This part forms the roof and both sides of a six-port SFP+ cage (50,000 a year); x runs from the mouth, z from the roof's outer face to the board at z 9.8. Five 0.25 mm dividers at 14.25 mm pitch hook into the roof at x 13, 27 and 41 (shank 1.2, head 2.4 long) and have tenons at x 0.8 to 2.3, while each port's sink has a boss 7.8 wide at x 12.5 to 43.1, a base from x 10.5, and clip toes 1.5 by 0.15 to hold down at x 9.9, 4 mm off centre. The sides, 85.75 apart outside, meet floor windows (x 14.9, 24; z 7.8), a rear cover (x 48.8; windows x 46.4, z 5.3, and 2.2 high in its corners at z 5.9 for a tab on each side), the 0.05 mm spring tails of two EMI bands (x 9.1; each 1.9 wide, side by side about z 4.725) and board holes of 0.95 to 1.05 at x 11.8, 21.8, 31.8, 39.3, 44.3 on one side and 16.8, 26.8, 36.8, 46.8 on the other, with one more at x 34.6 on both for a plain locating leg; the first side also passes a spring's push to its module, which ends at x 47.5.

One folded sheet can carry all these interfaces, so I stamp the shell from 0.25 mm phosphor bronze in a progressive die and nickel plate it. Nickel silver would do for the walls, but the leaf that pushes the module is bent from one side's rear edge and has to spring back. The folds along the roof are 0.5 mm inside, twice the thickness.

The sink windows are 0.15 mm larger than the boss all round, so that its square corners clear their 0.3 mm radii. A tab bent upright 0.05 mm ahead of each sink's base stops a leaving module from dragging the sink forward. Anchors for the clip toes leave 0.25 mm over the roof.

The side catches rise 22 degrees, for the windows to snap over. The loops over the spring tails are cut free at one end, because hard strip doesn't stretch into a bridge. The pins' eyes are 1.25 mm wide, 0.2 to 0.3 over their holes, and shoulders seat on the board.

The part in CadQuery (millimetres):

```python
"""Shell. Roof and side walls."""

from math import atan2, cos, radians, sin, tan
import cadquery as cq

PORTS = 6
PORT_W = 14
PORT_H = 8.95
DEPTH = 48.8
T, R = 0.25, 0.25  # cage strip, and the rear cover's inside bend radius, which also rounds the shoulders and legs here
BRONZE_R = 0.5  # shell, dividers and floor carry springs, and their hard strip takes no tighter bend
PITCH = PORT_W + T
PORT_Y = [(i - (PORTS - 1) / 2) * PITCH for i in range(PORTS)]
WALL_Y = PORTS * PITCH / 2  # middle of a side wall
HALF = WALL_Y + T / 2
FLOOR_Z = T + PORT_H
HEIGHT = FLOOR_Z + T
SHELL_L = DEPTH - R
SLOT_W, PLAY, SLIP, PUNCH_R, TAB_SLIT = 0.35, 0.1, 0.05, 0.15, 0.2  # slots, play at their ends, play under a catch, least corner, cut round a tab
DATUM_X = 41.8  # the connector's pegs
SEAT_Z = HEIGHT + T + PLAY  # the shoulders keep the dividers' tabs, folded under the floor, off the board; 9.8 is the most that INF-8074i allows
PIN_L, SHOULDER_W, NECK_W, TIP_W = 2.05, 1.8, 0.6, 0.35
EYE_Z, EYE_L, EYE_W, BEAM = SEAT_Z + 1, 1.8, 1.25, 0.3
LEG_X, LEG_W, LEG_Z = DATUM_X - 7.2, 0.6, SEAT_Z + 1.1
PIN_X = {"A": [DATUM_X + x for x in (-30, -20, -10, -2.5, 2.5)], "B": [DATUM_X + x for x in (-25, -15, -5, 5)]}
SIDES = {-1: "A", 1: "B"}
DIVIDERS = {"A": (-PITCH, 2 * PITCH), "B": (-2 * PITCH, 0, PITCH)}
DIVIDER_Y = sorted(DIVIDERS["A"] + DIVIDERS["B"])
END_TAB_Z = 5.9
END_TAB_W = 2
HOOK_X = (13, 27, 41)
HOOK_W = 1.2
TENON_X, TENON_W = 0.8, 1.5  # flush tenons in roof and floor at the mouth, under the EMI bands
KICK_Z, KICK_W, KICK_SLIT, KICK_BACK, KICK_KNEE_Y, KICK_KNEE_R = 2.35, 2.2, 0.3, 48.2, 1.5, 0.75
KICK_SLIT_X, KICK_X, KICK_LEAN = 44.2, 44.6, 6  # long slits and a lean at the root let the leaf spring back
KICK_SLOPE, KICK_CREST_Y, KICK_CREST_R = 28, 7.7, 1.3
KICK_HOOK, KICK_HEEL_Y, KICK_TOE, KICK_TOE_TURN = 15, 8.55, 0.85, 15  # a shallow hook leaves room for the spring behind it
FLOOR_L = 30.3
FLANGE_X = 9.3
CATCH_X, CATCH_Z, CATCH_W, CATCH_L, CATCH_RISE = (14.9, 24), 7.8, 1.3, 0.9, 22
FLAP_CATCH_X, FLAP_CATCH_Z, FLAP_CATCH_W, FLAP_CATCH_L = 46.3, 5.3, 2, 1
BAND_T = 0.05
TAIL_W = 1.9
LOOP_X = 9.1
LOOP_W = 1.1
STRAP_RISE = 35  # hard strip doesn't stretch to a bridge, so the loops over the tails are cut free at one end
BASE_X = 10.5
BOSS_END, BOSS_W, WINDOW_R = 43.1, 7.8, 0.3
WINDOW_PLAY = 0.15  # all round the extruded boss, so that its square corners clear the window's round ones
BOSS_X = 12.5
STOP_W, STOP_L = 1, 1.3  # upright tab in the roof, which keeps a leaving module from dragging the sink along
CLIP_T = 0.15
TOE_Y, TOE_W, ANCHOR_X, ANCHOR_W = 4, 1.5, 9.9, 0.8  # toes under anchors that are bent up from the roof


def strip(t, path):
    """Section of bent strip along its middle line; a corner (u, v, r) has the inside radius r."""
    points = [cq.Vector(*p[:2]) for p in path]
    ways = [(b - a).normalized() for a, b in zip(points, points[1:])]
    turns = list(zip([ways[0], *ways], [*ways, ways[-1]]))
    mitres = [cq.Vector(0, 0, t / 2).cross(a + b) * (1 / (1 + a.dot(b))) for a, b in turns]
    left = [p + m for p, m in zip(points, mitres)]
    right = [p - m for p, m in zip(points, mitres)]
    section = cq.Sketch().polygon([*right, *left[::-1], right[0]])
    for i, (a, b) in enumerate(turns[1:-1], 1):
        inner, outer = (left, right) if a.cross(b).z > 0 else (right, left)
        for corner, radius in ((inner[i], path[i][2]), (outer[i], path[i][2] + t)):
            section = section.reset().vertices(cq.selectors.NearestToPointSelector(corner.toTuple())).fillet(radius)
    return section.reset()


def span(x0, x1, z0, z1):
    """A flat piece of strip on y = 0, between two pairs of limits."""
    return cq.Workplane().box(x1 - x0, T, z1 - z0).translate(((x0 + x1) / 2, 0, (z0 + z1) / 2))


def lens(length, width):
    return (
        cq.Workplane("XZ", origin=(0, T / 2, 0))
        .moveTo(0, -length / 2)
        .threePointArc((width / 2, 0), (0, length / 2))
        .threePointArc((-width / 2, 0), (0, -length / 2))
        .close()
        .extrude(T)
    )


def shoulder():
    """The standoff that seats on the board."""
    return span(-SHOULDER_W / 2, SHOULDER_W / 2, FLOOR_Z - BRONZE_R, SEAT_Z).edges("|Y and >Z").fillet(R)


def pin():
    """Eye-of-needle pin on its shoulder."""
    eye = lens(EYE_L - BEAM, EYE_W - 2 * BEAM).edges("|Y").fillet(PUNCH_R)
    tip = span(-TIP_W / 2, TIP_W / 2, EYE_Z, SEAT_Z + PIN_L).edges("|Y and >Z").fillet(T / 2)
    return (
        shoulder()
        .union(span(-NECK_W / 2, NECK_W / 2, SEAT_Z, EYE_Z))
        .union(tip)
        .union(lens(EYE_L, EYE_W).translate((0, 0, EYE_Z)))
        .cut(eye.translate((0, 0, EYE_Z)))
    )


def leg():
    """Plain locating leg."""
    return span(-LEG_W / 2, LEG_W / 2, FLOOR_Z - BRONZE_R, LEG_Z).edges("|Y and >Z").fillet(R)


def pin_row(pattern):
    """The pins and the leg along a side wall or divider."""
    row = leg().translate((LEG_X, 0, 0))
    for x in PIN_X[pattern]:
        row = row.union(pin().translate((x, 0, 0)))
    return row


def catch(length, rise):
    """Middle line of a tab that is bent up by `rise` degrees from the face v = 0."""
    return [(-length / 2, -T / 2), (length * cos(radians(rise)) - length / 2, length * sin(radians(rise)) - T / 2)]


def strap(width, room):
    """Middle line of a tab that steps up, and leaves this much room over the face v = 0."""
    run = (T + room) / tan(radians(STRAP_RISE))
    return [(-width / 2 - run, -T / 2), (-width / 2, room + T / 2), (width / 2, room + T / 2)]


def with_tabs(sheet, width, line, places):
    """Tabs that are punched free on three sides, and bent to this line in the x-z plane of each place."""
    rise = atan2(line[1][1] - line[0][1], line[1][0] - line[0][0])
    root = line[0][0] - (BRONZE_R + T / 2) * tan(rise / 2) - T / 2
    section = strip(T, [(root, -T / 2), *[(u, v, BRONZE_R) for u, v in line[:-1]], line[-1]])
    tab = cq.Workplane("XZ", origin=(0, width / 2, 0)).placeSketch(section).extrude(width)
    length = tab.val().Volume() / (width * T) + TAB_SLIT
    gap = cq.Workplane().box(length, width + 2 * TAB_SLIT, T).translate((root + length / 2, 0, -T / 2))
    gaps = cq.Compound.makeCompound([gap.val().moved(p.location) for p in places])
    tabs = cq.Compound.makeCompound([tab.val().moved(p.location) for p in places])
    return sheet.cut(gaps).union(tabs)


def kick_out_slits():
    """The cut that frees the root of a kick-out leaf in a wall on y = 0."""
    slits = (
        cq.Workplane("XZ", origin=(0, T / 2, 0))
        .pushPoints([(DEPTH, KICK_Z + s * (KICK_W + KICK_SLIT) / 2) for s in SIDES])
        .slot2D(2 * (DEPTH - KICK_SLIT_X), KICK_SLIT)
        .extrude(T)
    )
    return span(KICK_SLIT_X + KICK_SLIT / 2, DEPTH, KICK_Z - KICK_W / 2, KICK_Z + KICK_W / 2).union(slits)


def kick_out_leaf():
    """Leaf that runs forward across the port from a wall on y = 0, and hooks back to its foot."""
    lean = (KICK_BACK - KICK_X) * tan(radians(KICK_LEAN))
    crest = KICK_BACK - (KICK_CREST_Y - KICK_KNEE_Y) * tan(radians(KICK_SLOPE))
    heel = crest + (KICK_HEEL_Y - KICK_CREST_Y) * tan(radians(KICK_HOOK))
    toe = heel - KICK_TOE * tan(radians(KICK_TOE_TURN))
    section = strip(T, [(KICK_SLIT_X, 0), (KICK_X, 0, KICK_CREST_R), (KICK_BACK, lean, KICK_KNEE_R), (KICK_BACK, KICK_KNEE_Y, BRONZE_R),
                        (crest, KICK_CREST_Y, KICK_CREST_R), (heel, KICK_HEEL_Y, BRONZE_R), (toe, KICK_HEEL_Y + KICK_TOE)])
    return cq.Workplane("XY", origin=(0, 0, KICK_Z - KICK_W / 2)).placeSketch(section).extrude(KICK_W)


knee = T + BRONZE_R + PLAY
roof = strip(T, [(-WALL_Y, knee), (-WALL_Y, T / 2, BRONZE_R), (WALL_Y, T / 2, BRONZE_R), (WALL_Y, knee)])
sheet = cq.Workplane("YZ").placeSketch(roof).extrude(SHELL_L)
for side, pattern in SIDES.items():
    wall = (
        span(0, SHELL_L, knee, FLOOR_Z)
        .cut(span(FLANGE_X - PLAY, FLOOR_L + PLAY, FLOOR_Z - BRONZE_R + PLAY, FLOOR_Z))  # room for the flange's bend
        .union(pin_row(pattern))
        .union(span(SHELL_L, DEPTH + T, END_TAB_Z - END_TAB_W / 2, END_TAB_Z + END_TAB_W / 2))
    )
    if side < 0:
        wall = wall.cut(kick_out_slits())
    sheet = sheet.union(wall.translate((0, side * WALL_Y, 0)))
sheet = sheet.union(kick_out_leaf().translate((0, -WALL_Y, 0)))

# windows for the sinks, slots for the dividers' hooks and tenons
windows = (
    cq.Workplane()
    .pushPoints([((BOSS_X + BOSS_END) / 2, y) for y in PORT_Y])
    .rect(BOSS_END - BOSS_X + 2 * WINDOW_PLAY, BOSS_W + 2 * WINDOW_PLAY)
    .extrude(T)
    .edges("|Z")
    .fillet(WINDOW_R)
)
hook_slots = (
    cq.Workplane()
    .pushPoints([(x + HOOK_W + PLAY / 2, y) for x in HOOK_X for y in DIVIDER_Y])
    .rect(2 * HOOK_W + PLAY, SLOT_W)
    .extrude(T)
)
tenon_slots = (
    cq.Workplane()
    .pushPoints([(TENON_X + (TENON_W + HOOK_W) / 2, y) for y in DIVIDER_Y])
    .rect(TENON_W + HOOK_W + 2 * PLAY, SLOT_W)
    .extrude(T)
)
sheet = sheet.cut(windows).cut(hook_slots).cut(tenon_slots)

loop = strap(2 * TAIL_W, BAND_T + PLAY)
loop.append((TAIL_W + T / tan(radians(STRAP_RISE)), BAND_T + PLAY - T / 2))
tabs = [  # catches for floor and rear cover, loops for the bands, anchors for the clips, stops for the sinks
    (CATCH_W, catch(CATCH_L, CATCH_RISE), [cq.Plane((x, s * HALF, CATCH_Z), (0, 0, -1), (0, s, 0)) for s in SIDES for x in CATCH_X]),
    (FLAP_CATCH_W, catch(FLAP_CATCH_L, CATCH_RISE), [cq.Plane((FLAP_CATCH_X, s * HALF, FLAP_CATCH_Z), (-1, 0, 0), (0, s, 0)) for s in SIDES]),
    (LOOP_W, loop, [cq.Plane((LOOP_X, s * HALF, HEIGHT / 2), (0, 0, 1), (0, s, 0)) for s in SIDES]),
    (ANCHOR_W, strap(TOE_W + 2 * PLAY, BAND_T + CLIP_T + SLIP), [cq.Plane((ANCHOR_X, y + s * TOE_Y, 0), (0, s, 0), (0, 0, -1)) for s in SIDES for y in PORT_Y]),
    (STOP_W, catch(STOP_L, 90), [cq.Plane((BASE_X - SLIP - STOP_W / 2, y + STOP_L / 2, 0), (0, 1, 0), (0, 0, -1)) for y in PORT_Y]),
]
for tab in tabs:
    sheet = with_tabs(sheet, *tab)

result = sheet
```
